Design the lower half of a hand-held control box, 145 mm long.

The upper half is an inverted U of 2 mm sheet, bent to a 2 mm inside radius: 106 mm wide inside, open at both ends and below, its roof's inside 90 mm above the box's underside. It is held by four M4 screws through its long sides, 20 mm up and 38 mm either side of the middle, with no access for loose nuts.

Your half closes the bottom and both ends. A 16 mm key switch goes through one end, 54 mm up and 12 mm off centre. A cable gland enters through the middle of one long side, 22 mm up; its nut needs a 24 mm circle inside. The box is carried in the hand or set down on a steel deck. Only twenty a year, so no tooling.

The cover is a U, so the base is a second U turned across it: a floor with two end walls, bent from one 2 mm S235 blank. The walls stand 89 mm high and 105.2 wide, which leaves 1 mm under the roof and 0.4 at each side for bending and paint. Their top corners are clipped by 3 mm x 45°: square ones would come within 0.1 mm of the cover's bends, which paint alone can use up.

The screws need threads just inside the cover's long sides. Full-length flanges would run into the gland's nut, so I bend up four tabs, 24 mm wide and 30 high, at the screws. That leaves 52 mm free between them. Each tab has a 5.4 mm hole for a pressed-in M4 nut.

Notches beside the tabs relieve the bends. The end walls are folded first and the tabs second. The key switch's 16.2 mm hole is cut in the flat blank.

The part in FreeCAD (millimetres):

```python
"""Pendant base."""

import FreeCAD as App
import Part
from FreeCAD import Vector

SHEET_T, SHEET_BEND = 2, 2  # thickness and inside bend radius
PENDANT = (145, 110, 92)
PENDANT_SCREW_X, PENDANT_SCREW_Z = 38, 20
PENDANT_TAB = (24, 30)
KEY_AT = (-12, 54)
CLINCH = {4: (5.4, 7.9, 2), 5: (6.4, 8.7, 2), 6: (8.7, 11, 4)}  # shank, body, height
SIDES = ENDS = (-1, 1)


def edges_along(shape, axis):
    """The straight edges of a shape parallel to an axis."""
    return [
        e for e in shape.Edges
        if isinstance(e.Curve, Part.Line) and e.Curve.Direction.cross(axis).Length < 1e-6
    ]


def round_bottomed(width, length, high, z, radius):
    """A block centred on the z axis, with its two bottom edges along y rounded."""
    block = Part.makeBox(width, length, high, Vector(-width / 2, -length / 2, z))
    bottom = [e for e in edges_along(block, Vector(0, 1, 0)) if e.CenterOfMass.z < z + 0.01]
    return block.makeFillet(radius, bottom)


def bent_channel(width, length, high):
    """Sheet bent up at both ends of x, with outside width and height, running along y."""
    outer = round_bottomed(width, length, high, 0, SHEET_BEND + SHEET_T)
    inner = round_bottomed(width - 2 * SHEET_T, length + 2, high, SHEET_T, SHEET_BEND)
    return outer.cut(inner)


def make_pendant_base():
    long, inside, high = PENDANT[0], PENDANT[1] / 2 - SHEET_T, PENDANT[2] - SHEET_T - 1
    tab_w, tab_h = PENDANT_TAB
    base = bent_channel(long, 2 * (inside - 0.4), high)

    # bend reliefs
    relief = Part.makeBox(tab_w + 5, 12, SHEET_T, Vector(-(tab_w + 5) / 2, -6, 0))
    relief = relief.makeFillet(1, edges_along(relief, Vector(0, 0, 1)))
    base = base.cut([
        relief.translated(Vector(e * PENDANT_SCREW_X, s * inside, 0))
        for e in ENDS for s in SIDES
    ])

    tabs = bent_channel(2 * inside, tab_w, tab_h).rotated(Vector(0, 0, 0), Vector(0, 0, 1), 90)
    base = base.fuse([tabs.translated(Vector(e * PENDANT_SCREW_X, 0, 0)) for e in ENDS])
    base = base.removeSplitter()

    holes = [
        Part.makeCylinder(CLINCH[4][0] / 2, PENDANT[1],
                          Vector(e * PENDANT_SCREW_X, -PENDANT[1] / 2, PENDANT_SCREW_Z), Vector(0, 1, 0))
        for e in ENDS
    ]
    holes.append(Part.makeCylinder(16.2 / 2, 4 * SHEET_T,
                                   Vector(long / 2 - 2 * SHEET_T, *KEY_AT), Vector(1, 0, 0)))
    base = base.cut(holes)

    # the end walls' top corners pass the cover's bends
    corners = [e for e in edges_along(base, Vector(1, 0, 0)) if e.CenterOfMass.z > high - 0.01]
    return base.makeChamfer(3, corners)


result = make_pendant_base()
Part.show(result)
```
